This cover closes the fixed end of a gimbal motor and bolts it to a customer's arm, whose four M2.5 screws on a 20 mm circle enter by 2.5 to 4.8 mm. From the arm's face, the motor's base offers a 37.75 mm spigot with its end at 4 mm and a 40 mm rim at 6.6 mm, and M2 threads on a 33.6 mm circle; a sensor board lies at 4.2 mm, open above the arm's screws, with a central chip 1.1 mm high and 1.3 mm screw heads under it and a socket 9 mm wide that hangs to 1.25 mm and faces outward, its plug pinched by hand. Opposite, a 5.4 mm wide lead plug enters from the arm's side, 17.4 mm from the axis; the cover passes 0.25 N m, 0.22 N m of tilting and 4.7 W of heat, and 5,000 are made yearly.

The load and the heat leave through this piece, so it is solid aluminium 6061, turned for the fits and then milled.

It centres on the spigot with a 37.8 mm bore and seats at 4 mm. The rim stops at 6.4 mm, 0.2 mm short of the base's, so only the seat touches. Four M2 × 5 screws sit in 2 mm counterbores and reach 3 mm into the base. The tilting load puts at most 7 N on any one.

A 2.5 mm floor clears the screw heads by 0.4 mm and the chip by 0.6 mm but is thin for M2.5 threads, so four bosses, 5 mm wide, rise to 3.7 mm, still 0.5 mm below the board. The arm's longer screws end in the board's openings.

A notch 11.5 mm wide through the full height lets the lead plug in. Opposite, a window 17 mm wide leaves 4 mm each side of the socket for fingers. Its 0.8 mm floor passes 0.45 mm under the socket.

The model, in FreeCAD:

```python
"""Rear cover."""

import math
import FreeCAD as App
import Part
from FreeCAD import Vector

DRUM_D = 40
MOUNT_PCD, MOUNT_COUNT, MOUNT_SINK_D = 20, 4, 3.2  # 4 x M2.5 on a circle of 20, from the arm's face
MOUNT_THREAD = 2.5
NOTCH_W = 11.5
COVER_TOP = 6.4
LEAD_IN, EDGE = 0.3, 0.15  # chamfers of fits and of plain edges
SEAT_Z = 4
SPIGOT_D = 37.8
NOTCH_ROOT, CORNER_R = 15, 2.1
FLOOR_T, RELIEF_BORE, POCKET_D, COVER_CHAMFER = 2.5, 29, 28.6, 0.3
BOSS_D, BOSS_TOP, BOSS_ANGLE = 5, 3.7, 45  # the mounting threads lie in these bosses; a screw may enter 2.5 to 4.8
WINDOW_W, WINDOW_ROOT, WINDOW_Z = 17, 12.8, 0.8
COVER_PCD, COVER_SCREWS, COVER_SCREW_ANGLE = 33.6, 4, 45
COVER_HOLE, COVER_CBORE_D, COVER_CBORE_H = 2.4, 4.5, 2

Z_AXIS = Vector(0, 0, 1)


def half_section(outline):
    """The face to revolve about z, from (diameter, z) corners."""
    points = [Vector(d / 2, 0, z) for d, z in outline]
    return Part.Face(Part.makePolygon(points + points[:1]))


def chamfered(corners):
    """An outline of (diameter, z) from square corners; a third number breaks that corner at 45 degrees."""
    outline = []
    for k, (d, z, *size) in enumerate(corners):
        if not size:
            outline.append((d, z))
            continue
        for to_d, to_z, *_ in (corners[k - 1], corners[(k + 1) % len(corners)]):
            step = size[0] / math.hypot((to_d - d) / 2, to_z - z)
            outline.append((d + (to_d - d) * step, z + (to_z - z) * step))
    return outline


def polar(shape, count, start=0):
    """Copies of the shape, evenly spaced about z."""
    return [shape.rotated(Vector(0, 0, 0), Z_AXIS, start + k * 360 / count) for k in range(count)]


def upright_edges(shape):
    """The straight edges parallel to z."""
    return [e for e in shape.Edges
            if len(e.Vertexes) == 2 and e.BoundBox.XLength < 0.01 and e.BoundBox.YLength < 0.01]


def rounded_box(x, width, z):
    """A cutter from x outwards, centred on y, with rounded upright edges."""
    box = Part.makeBox(DRUM_D / 2, width, COVER_TOP, Vector(x, -width / 2, z))
    return box.makeFillet(CORNER_R, upright_edges(box))


cover = half_section(chamfered([
    (0, 0), (DRUM_D, 0, COVER_CHAMFER), (DRUM_D, COVER_TOP, EDGE), (SPIGOT_D, COVER_TOP, LEAD_IN), (SPIGOT_D, SEAT_Z),
    (RELIEF_BORE, SEAT_Z), (RELIEF_BORE, BOSS_TOP), (0, BOSS_TOP)])).revolve(Vector(0, 0, 0), Z_AXIS, 360)

# room for the board's parts, between the bosses
boss_x, boss_r, boss_end = MOUNT_PCD / 2, BOSS_D / 2, POCKET_D / 2 + BOSS_D
a, b = Vector(boss_x, boss_r, FLOOR_T), Vector(boss_x, -boss_r, FLOOR_T)
c, d = Vector(boss_end, -boss_r, FLOOR_T), Vector(boss_end, boss_r, FLOOR_T)
boss = Part.Face(Part.Wire([
    Part.Arc(a, Vector(boss_x - boss_r, 0, FLOOR_T), b).toShape(),
    Part.LineSegment(b, c).toShape(),
    Part.LineSegment(c, d).toShape(),
    Part.LineSegment(d, a).toShape(),
])).extrude(Vector(0, 0, BOSS_TOP - FLOOR_T))
pocket = Part.makeCylinder(POCKET_D / 2, BOSS_TOP - FLOOR_T, Vector(0, 0, FLOOR_T))
pocket = pocket.cut(polar(boss, MOUNT_COUNT)).removeSplitter()
pocket = pocket.makeFillet(CORNER_R, [
    e for e in upright_edges(pocket) if math.hypot(e.CenterOfMass.x, e.CenterOfMass.y) > POCKET_D / 2 - 0.1])
cover = cover.cut(pocket.rotated(Vector(0, 0, 0), Z_AXIS, BOSS_ANGLE))

# notch for the lead
cover = cover.cut(rounded_box(NOTCH_ROOT, NOTCH_W, 0))

# window for the encoder's socket, with room to pinch its plug
cover = cover.cut(rounded_box(-WINDOW_ROOT - DRUM_D / 2, WINDOW_W, WINDOW_Z))

# mounting threads and cover screws
mount = Vector(MOUNT_PCD / 2, 0, 0)
thread = Part.makeCylinder(MOUNT_THREAD / 2, BOSS_TOP, mount).fuse(
    Part.makeCone(MOUNT_SINK_D / 2, 0, MOUNT_SINK_D / 2, mount))
screw = Vector(COVER_PCD / 2, 0, 0)
screw_hole = Part.makeCylinder(COVER_HOLE / 2, SEAT_Z, screw).fuse(
    Part.makeCylinder(COVER_CBORE_D / 2, COVER_CBORE_H, screw))
cover = cover.cut(polar(thread, MOUNT_COUNT, BOSS_ANGLE) + polar(screw_hole, COVER_SCREWS, COVER_SCREW_ANGLE))

result = cover.removeSplitter()
Part.show(result)
```
